- Holds a 30 mm square adhesive tag flat and face up for overhead cameras, on the back of a snake robot.
- The tag needs a plain border of 4 mm or more.
- It stands on a tongue 4 mm thick. Datum: the tongue's upper face is z = 0, x runs along the robot to its tail, and x = 0 is the middle of two notches in the tongue's edges.
- The notch floors are at y = ±10.5. The left notch is 10.4 mm long, the right one 7.4 mm; beside them the tongue is 23 mm wide. Beneath the notches 2.1 mm are free, above a servo that turns there.
- Wires run beneath it along x: up to eight of 1.0 to 1.3 mm, or two of 2.2 mm with two thin ones. Allow a passage at least 16 mm wide and 5 mm high. On one tongue a cable tie's head stands 5.7 mm high between x = -9.7 and -5.3; on another a splice wrap 6.7 mm high reaches back to x = -12.
- It must go on after the wires are laid, and come off again by hand.
- It must not fit the wrong way round.
- 20 a year.

The plate is a bridge that clips on over finished wiring. A 40 mm square leaves 5 mm of border round the tag. Two legs hold it 7 mm above the tongue. They stand 18 mm apart, and a stiffening rib under the plate still leaves 5.8 mm of height for the wires. The rib starts at x = -5; the tie's head and the splice wrap lie ahead of it, under the full 7 mm, with 1.3 and 0.3 mm to spare.

Each leg rests on the tongue with a shoulder and hooks 0.4 mm under its edge with a barb. It ends 1.4 mm below the tongue, 0.7 mm clear of the servo. The 2 mm plate bows to let the barbs past. Their upper faces slope at 45°, so a firm pull releases them. The legs are 10 and 7 mm long to match the notches, so a reversed plate won't seat.

PETG is tough enough for repeated clipping. It is filament-printed face down, which gives the tag a flat seat, in 0.1 mm layers so that shoulders and barbs fall on whole layers.

The model, in FreeCAD:

```python
"""Marker plate. Stands on two legs, so that the wires pass under it. The plate bows as their barbs clip round the tongue, whose upper face is z = 0. Here x = 0 is the plate's middle, 3 mm behind the middle of the notches."""

import FreeCAD as App
import Part
from FreeCAD import Vector

LEFT, RIGHT = -1, 1
PLAY = 0.2
CHEEK_R = 11.5
CHEEK_T = 4
MARKER = 40
MARKER_T = 2
MARKER_RISE = 7
RIB_W, RIB_T = 16, 1.2
LEG_X, LEG_INNER, LEG_OUTER, NOTCH, BARB, BARB_LEAD = -3, 9, 13.2, 1, 0.4, 1
LEG_L = {LEFT: 10, RIGHT: 7}  # unlike, so that a plate goes on one way only

floor, tip = CHEEK_R - NOTCH, -CHEEK_T - BARB - BARB_LEAD
plate = Part.makeBox(MARKER, MARKER, MARKER_T, Vector(-MARKER / 2, -MARKER / 2, MARKER_RISE))
plate = plate.makeFillet(1, [e for e in plate.Edges if abs(e.Length - MARKER_T) < 1e-6])
rib = Part.makeBox(RIB_W, MARKER, RIB_T, Vector(-RIB_W / 2, -MARKER / 2, MARKER_RISE - RIB_T))
leg = [(LEG_INNER, 0), (floor + PLAY, 0), (floor + PLAY, PLAY - CHEEK_T), (floor - BARB, -CHEEK_T - BARB), (floor + PLAY, tip),
       (LEG_OUTER - 1, tip), (LEG_OUTER, tip + 1), (LEG_OUTER, MARKER_RISE), (LEG_INNER, MARKER_RISE)]  # a barb lets go at 45 degrees
legs = []
for side, length in LEG_L.items():
    points = [Vector(LEG_X - length / 2, side * y, z) for y, z in leg]
    profile = Part.Face(Part.makePolygon(points + points[:1]))
    legs.append(profile.extrude(Vector(length, 0, 0)))

result = plate.multiFuse([rib] + legs).removeSplitter()
Part.show(result)
```
